This is the end wall of the steel box round a milling drum: 8 a year. Coordinates are (rearward, up) from the drum's axis, in mm.

- Bearing housing: 280 spigot at (0, 0), eight M20 bolts on radius 168, at 15° and 45° above and below the horizontal, front and rear.
- Reducer, 220 across, at (559, 503). It slides 8 fore and aft to tension a belt. Its plate has four M20 bolts, 130 x 320 apart.
- Flap hinge pin, 49, at (-620, 705); its cap has two M12 bolts, 55 to each side on a 42° line.
- Flap lock pin, 40, at (-805, 630).
- Sensor lead at (330, 570).
- Lifting ear, welded on top at height 800, from -690 to -272.
- Belt housing, welded outside along (720, 800), (-410, 800), (-1027, 245), (-518, -320), (440, -320), (590, -190), (720, -190).
- Roof, welded inside between heights 630 and 660, from -525 to the rear edge.
- Baffle, 20 thick, welded inside; its face toward the drum runs from (204, 616) to (706, 115).

The belt pulls bearing and reducer together with 40 kN. Mines of 7.5 kg go off inside the box.

One flat plate can hold every axis in place, so the belt's pull closes on itself within it. I cut it from 30 mm S355 and weld it into the box. At 30 mm, an M20 thread tapped straight through has up to 1.5 diameters of engagement, and no nuts are needed inside, where soil would pack round them.

Three of the four threads for the reducer's plate come out where other plates are welded on: the two upper ones, at height 663, at the roof's top edge, and the lower front one, at (494, 343), against the baffle's edge, which covers nearly all of it. So I have all four tapped while this plate is still loose, and the welds stop 5 mm short of each hole: the roof's upper weld breaks for 30 mm at each of its two, and the baffle's welds break for 20 mm toward the drum and 26 mm behind. No bolt there may reach more than 30 mm into the plate.

The outline follows the belt housing underneath and behind. At the top front it runs further forward, to (-690, 800) and (-880, 690). That leaves 69 mm of steel above the hinge hole and about 66 mm in front of the lock hole.

The bearing hole is 281, which clears the spigot. The reducer's window is 238 long and 226 high: 18 mm of room lengthwise for its 16 mm of travel, and 6 mm in height. Its lower front corner just reaches the baffle's rear face, so the weld on that face must break there; the weld toward the drum runs past it. The pin holes are 52 and 42, with 3 and 2 mm of play for a welded box. How the plate stands up to a blast must be tested.

The model, in build123d:

```python
"""Box side."""

import functools
import math
from build123d import *

def sin(degrees):
    return math.sin(math.radians(degrees))


def cos(degrees):
    return math.cos(math.radians(degrees))


def polar(radius, angle, at=(0, 0)):
    return (at[0] + radius * cos(angle), at[1] + radius * sin(angle))


def heading(a, b):
    return math.degrees(math.atan2(b[1] - a[1], b[0] - a[0]))


def grid(dx, dy, nx=2, ny=2, at=(0, 0)):
    return [(at[0] + dx * (i - (nx - 1) / 2), at[1] + dy * (j - (ny - 1) / 2)) for i in range(nx) for j in range(ny)]


HOUSING_SPIGOT = 280
HOUSING_BOLTS = [polar(168, half + a) for half in (0, 180) for a in (-45, -15, 15, 45)]
BELT_CENTRES = 752
BELT_ANGLE = 42
MOTOR_AT = polar(BELT_CENTRES, BELT_ANGLE)
REDUCER_D = 220
MOTOR_PLATE_BOLTS = grid(130, 320)  # tapped before welding: roof and baffle shut three of them
PICKUP_HOLE = (330, 570)
WALL_T = 30
BOX_REAR = 720
CASE_TOP = 800
CASE_BOTTOM = -320
REAR_BOTTOM = -190
ROOF_V = 630
ROOF_T = 30
KNUCKLE_D = 90
HINGE_PIN_D = 49
HINGE = (-620, ROOF_V + ROOF_T + KNUCKLE_D / 2)
FLAP_T = 25
SLOPE = 42  # degrees, of the belt housing's upper front and of the shut flap
FLAP_SHUT = 90 + SLOPE
LOCK_R = 200
LOCK_ANGLE = 70
LOCK_D = 40
LOCK_SHUT_AT = polar(LOCK_R, LOCK_ANGLE + FLAP_SHUT, HINGE)
HINGE_CAP_BOLTS = [(-55, 0), (55, 0)]


def slope(along, depth=0):
    """A point down the slope from the hinge, and under the shut flap's face."""
    return polar(KNUCKLE_D / 2 + FLAP_T + depth, SLOPE - 90, polar(along, SLOPE + 180, HINGE))


NOSE_S = 610
LOWER_RIM = [slope(NOSE_S, 235), slope(NOSE_S, (slope(NOSE_S)[1] - CASE_BOTTOM) / cos(SLOPE)), (440, CASE_BOTTOM), (590, REAR_BOTTOM), (BOX_REAR, REAR_BOTTOM)]
LEAD_HOLE_D = 14


def piece(build):
    """Builds a piece once, and gives it its name."""
    @functools.cache
    @functools.wraps(build)
    def once():
        part = build()
        part.label = build.__name__.removeprefix("make_").replace("_", " ").capitalize()
        return part
    return once


def holes(points, d, plane=Plane.XY, depth=None):
    """Holes square to a plane: through everything, or so deep under it."""
    with Locations(plane), Locations(*points):
        Hole(d / 2, depth)


def contour(*points):
    """A polygon; a third number chamfers that corner."""
    corners = []
    for before, point, after in zip(points[-1:] + points[:-1], points, points[1:] + points[:1]):
        here = point[:2]
        corners += [polar(point[2], heading(here, other), here) for other in (before, after)] if len(point) > 2 else [here]
    Polygon(*corners, align=None)


MIDDLE = [(0, 0)]


@piece
def make_box_side():
    with BuildPart() as part:
        with BuildSketch():
            contour((BOX_REAR, CASE_TOP), (-690, CASE_TOP), (-880, 690), slope(NOSE_S - 50), slope(NOSE_S), *LOWER_RIM[1:])
            with Locations(MOTOR_AT):
                RectangleRounded(REDUCER_D + 18, REDUCER_D + 6, 30, mode=Mode.SUBTRACT)
        extrude(amount=WALL_T)
        holes(MIDDLE, HOUSING_SPIGOT + 1)
        holes([HINGE], HINGE_PIN_D + 3)
        holes([LOCK_SHUT_AT], LOCK_D + 2)
        holes([PICKUP_HOLE], LEAD_HOLE_D)
        holes(HOUSING_BOLTS + [(MOTOR_AT[0] + u, MOTOR_AT[1] + v) for u, v in MOTOR_PLATE_BOLTS], 20)
        holes([polar(u, SLOPE, HINGE) for u, v in HINGE_CAP_BOLTS], 12)
    return part.part


result = make_box_side()
```
